Seal the joint between a motor's frame and the hollow base of its power connector, to IP67 at about 110 °C.

Origin: the connector's centre, x toward the shaft. The frame offers a smooth flat strip 65 mm wide. The base's foot runs from x = −29.4 to 42 and is 58.8 mm wide, with 4 mm corners. Four metal collars, 8 mm in diameter, stand at (±22.2, ±22.2) and bear on the frame; they hold foot and frame exactly 0.85 mm apart. Inside the joint, two things must stay uncovered: a lead grommet whose flange spans x = −24.5 to 10.5 and is 31 mm wide, and a bare earthing spot 12 mm across at x = 30. Yearly need: 2,000.

The collars set the gap, so thickness alone decides the squeeze. A 1 mm sheet in 0.85 mm is pressed by 15%, and tightening the screws harder cannot crush it. Nor can it help a thin sheet: ordinary 1 mm rubber may measure only 0.8 mm, which leaves the joint open. The sheet must be ordered to 1 ± 0.1 mm, which is pressed by 6 to 23%. Ordinary nitrile withstands oil, but only about 100 °C for long; at 110 °C it hardens and stops pressing back. The sheet must therefore be soft hydrogenated nitrile (HNBR), which withstands oil and about 150 °C. A flat outline is cut from sheet on a steel-rule die.

Outside, the gasket follows the foot: 71.4 × 58.8 mm with 4 mm corners, all on the frame's smooth strip.

One opening of 63.4 × 32 mm, from x = −25.4 to 38, clears both the grommet's flange and the earthing spot. It leaves a land 4 mm wide at each end and 13.4 mm along the sides.

The side lands take the four collar holes. These are 8.5 mm, a quarter of a millimetre round each collar, so the rubber cannot creep under it and spoil the metal contact. About 2 mm of rubber remains between hole and opening, and 2.9 mm to the outer edge.

The part in OpenSCAD (millimetres):

```openscad
// Base gasket.

$fn = 96;

// MS3102A32-17P, 2-18 UNS
power_flange = 57.2;
power_holes = 44.45;

base_nose = 42;
base_corner = 4;
base_collar_way = 8.5;
base_foot = power_flange / 2 + 0.8;
gasket_t = 1;
gasket_way = 32;

eps = 0.01;

module rounded_rectangle(size, r) {
    offset(r = r)
        square([size[0] - 2 * r, size[1] - 2 * r], center = true);
}

// The connector base's section at its foot: a square that runs out in a nose toward the shaft.
module base_outline() {
    translate([(base_nose - base_foot) / 2, 0])
        rounded_rectangle([base_nose + base_foot, 2 * base_foot], base_corner);
}

module power_screws() {
    for (k = [0 : 3])
        rotate([0, 0, 90 * k])
            translate([power_holes / 2, power_holes / 2, 0])
                children();
}

difference() {
    linear_extrude(height = gasket_t)
        base_outline();

    translate([(base_nose - base_foot) / 2, 0, -eps])
        linear_extrude(height = gasket_t + 2 * eps)
            rounded_rectangle([base_nose + base_foot - 8, gasket_way], 3);

    power_screws()
        translate([0, 0, -eps])
            cylinder(d = base_collar_way, h = gasket_t + 2 * eps);
}
```
